This is the rear part of the walking surface round a crystal furnace, 6,130 mm above ground; measured from the furnace's axis it reaches from x = -2,355 to 5,025 and from the front plate's edge at y = 1,000 to the floor's open rear edge at y = 3,165; the hall's walls carry the floor at its two ends in x. It lies on beams with clear spans of up to 1,395 and carries 2 kN/m² and, at x = 4,400, y = 1,370, one foot of a stair, 110 x 20, with about 2 kN, but it may not touch the furnace, since footsteps would disturb the melt: a magnet 2,290 across rises and sinks through the floor on the axis, and a column fills x = 1,720 to 2,080 and y = 520 to 1,380. The column already stands when the plate is brought in level from the rear, four 27 mm hoses rise behind it at y = 1,432.5, 32 apart about x = 1,900, and people's hands reach the edges; 30 are needed a year.

The plate must carry people and slide in round a column that already stands. Both large cut-outs are therefore open toward the front edge. One is 2,420 wide and 210 deep, and clears the magnet by 65. The other is 420 wide and 400 deep, and stays at least 20 from the column. A closed hole would have to be lowered over the column's top.

The column's cut-out ends at x = 2,110, which leaves 2,110 - 2,080 = 30 open on the column's far side. Ended at x = 2,400 it would leave 320, and a leg goes through that. The same cut-out goes on in the front plate, so I ask that plate's designer to end it at x = 2,110 too.

A leg also goes through the gap round the magnet, which is round while its cut-out is square: at x = 700 the gap has grown to 1,210 - √(1,145² - 700²) = 304. I therefore ask the designer of the floor's rails for a guard rail 1,100 high with a toe board, along this cut-out and along all 7,380 of the open rear edge. Its feet are welded on top, over the beams, so the plate needs no holes for them. Round the cut-out the beams lie up to 440 back from the edge, and the rail with them. At the edge itself, a push of 500 N on the rail would put 500 × 1,100 / 100 / (8² / 6) = 516 MPa into the plate at a foot 100 wide. It must stand before anyone walks here.

I laser-cut it from 8 mm mild steel, which gives the outline and the openings in one setting and welds to the beams. With its own weight the load is 2.6 kN/m². Over the widest span, taken as a simple strip, the stress is 0.0026 × 1,395² / 8 / (8² / 6) = 59 MPa. The stair's foot brings about 0.4 kN of the stair's weight and 1.5 kN of a person. Taken as 2 kN on a spot of radius 26 in the middle of a long plate, it adds 3 × 2,000 / (2π × 8²) × (1.3 × ln(2 × 1,395 / (π × 26)) + 1) = 83 MPa. Together that is 142 MPa, and mild steel yields at 235. The plate overhangs its beam by 340 beside the column, and by 440 beside the magnet's cut-out. At 440 the load on the area gives 0.0026 × 440² / 2 / (8² / 6) = 24 MPa, and a person's 1.5 kN at the edge, spread over a width of 2 × 440, adds 1,500 × 440 / (2 × 440) / (8² / 6) = 70 MPa.

The hoses get a slot 240 wide with corners of 20, which runs from the column's cut-out at y = 1,400 back to y = 1,515. The hoses begin at 1,432.5 - 13.5 = 1,419. A closed slot from y = 1,425 would stand 6 into all four, and one that cleared them would leave a strip of less than 19 between slot and cut-out. Behind the column 1,515 - 1,380 = 135 by 240 now lie open, and the hoses in it give way to a foot. I therefore ask the hoses' designer for a steel cover in two halves, notched round the hoses, with lugs that reach down into the slot and keep it in place. It too must lie there before anyone walks here. All cut edges are ground to a break of 0.4 on both sides, for hands and hoses.

The part in build123d (millimetres):

```python
"""Floor back plate. x and y count from the furnace's axis; z = 0 is the plate's underside, 6,122 above ground."""

from math import pi
from build123d import *

UP = (0, 0, 1)
RIGHT = (1, 0, 0)
BACK = (0, 1, 0)
WAY = {"X": RIGHT, "Y": BACK, "Z": UP}
CENTRE = ((0, 0),)
CUT = Mode.SUBTRACT
EDGE_BREAK, DEBURRED_D = 0.4, 50  # on cut edges that a hand meets; smaller holes are only deburred
FLOOR_X0 = -2355
FLOOR_X1 = 5025
FLOOR_Y1 = 3165
FLOOR_T = 8
FLOOR_SEAM = 1000
WELL, WELL_NOTCH_X, WELL_NOTCH_Y = 1210, -1520, 350
WELL_COLUMN_X0, WELL_COLUMN_X1, WELL_COLUMN_Y0, WELL_COLUMN_Y1 = 1690, 2110, 500, 1400
HOSE_DROP = (1900, 1440)  # the middle of the hoses' slot, which opens into the column's cut-out
SPIDER_PIVOT = (1590, 350)


def across(axis, level):
    return {"X": Plane.YZ.offset(level), "Y": Plane.XZ.offset(-level), "Z": Plane.XY.offset(level)}[axis]


def outline(points, plane=Plane.XY, r=0):
    """A closed sketch; a third number at a corner is its radius."""
    with BuildSketch(plane) as sketch:
        with BuildLine():
            Polyline(*[point[:2] for point in points], close=True)
        make_face()
        for u, v, *own in points:
            if radius := (own[0] if own else r):
                fillet(sketch.vertices().sort_by_distance((u, v, 0))[0], radius)
    return sketch.sketch


def prism(points, lo, hi, axis="Z", r=0, mode=Mode.ADD):
    extrude(outline(points, across(axis, lo), r), hi - lo, dir=WAY[axis], mode=mode)


def block(x0, x1, y0, y1, z0, z1, r=0, mode=Mode.ADD):
    prism([(x0, y0), (x1, y0), (x1, y1), (x0, y1)], z0, z1, r=r, mode=mode)


def slab(u, v, lo, hi, places=CENTRE, axis="Z", r=0, mode=Mode.ADD):
    with BuildSketch(across(axis, lo)) as sketch:
        with Locations(*places):
            RectangleRounded(u, v, r) if r else Rectangle(u, v)
    extrude(sketch.sketch, hi - lo, dir=WAY[axis], mode=mode)


def boss(d, lo, hi, places=CENTRE, axis="Z", mode=Mode.ADD):
    with BuildSketch(across(axis, lo)) as sketch:
        with Locations(*places):
            Circle(d / 2)
    extrude(sketch.sketch, hi - lo, dir=WAY[axis], mode=mode)


def holes(d, lo, hi, places=CENTRE, axis="Z"):
    boss(d, lo, hi, places, axis, CUT)


def plate_sides(plate):
    """The two broad sides of a plate: its largest faces, and all that runs on from them over a bend."""
    *rest, first, second = plate.faces().sort_by(SortBy.AREA)
    sides = [first, second]
    for side in sides:
        edges = set(side.edges().filter_by(GeomType.LINE))
        onward = [face for face in rest if any(face.normal_at(edge @ 0.5).dot(side.normal_at(edge @ 0.5)) > 0.999 for edge in edges & set(face.edges()))]
        sides += onward
        rest = [face for face in rest if face not in onward]
    return sides


def break_edges(plate):
    """Chamfers the cut edges on both sides of a flat or folded plate."""
    edges = [edge for side in plate_sides(plate) for edge in side.edges()]
    chamfer([edge for edge in edges if sum(map(edge.is_same, edges)) == 1 and not (edge.is_closed and edge.length < pi * DEBURRED_D)], EDGE_BREAK)


y0 = FLOOR_SEAM
y1 = FLOOR_Y1

with BuildPart() as p:
    block(FLOOR_X0, FLOOR_X1, y0, y1, 0, FLOOR_T)
    slab(2 * WELL, 2 * WELL, 0, FLOOR_T, r=30, mode=CUT)
    block(WELL_NOTCH_X, 0, -WELL_NOTCH_Y, WELL_NOTCH_Y, 0, FLOOR_T, 30, CUT)
    block(WELL_COLUMN_X0, WELL_COLUMN_X1, WELL_COLUMN_Y0, WELL_COLUMN_Y1, 0, FLOOR_T, 10, CUT)
    holes(90, 0, FLOOR_T, [SPIDER_PIVOT])
    slab(240, 150, 0, FLOOR_T, [HOSE_DROP], r=20, mode=CUT)
    break_edges(p.part)

result = p.part
```
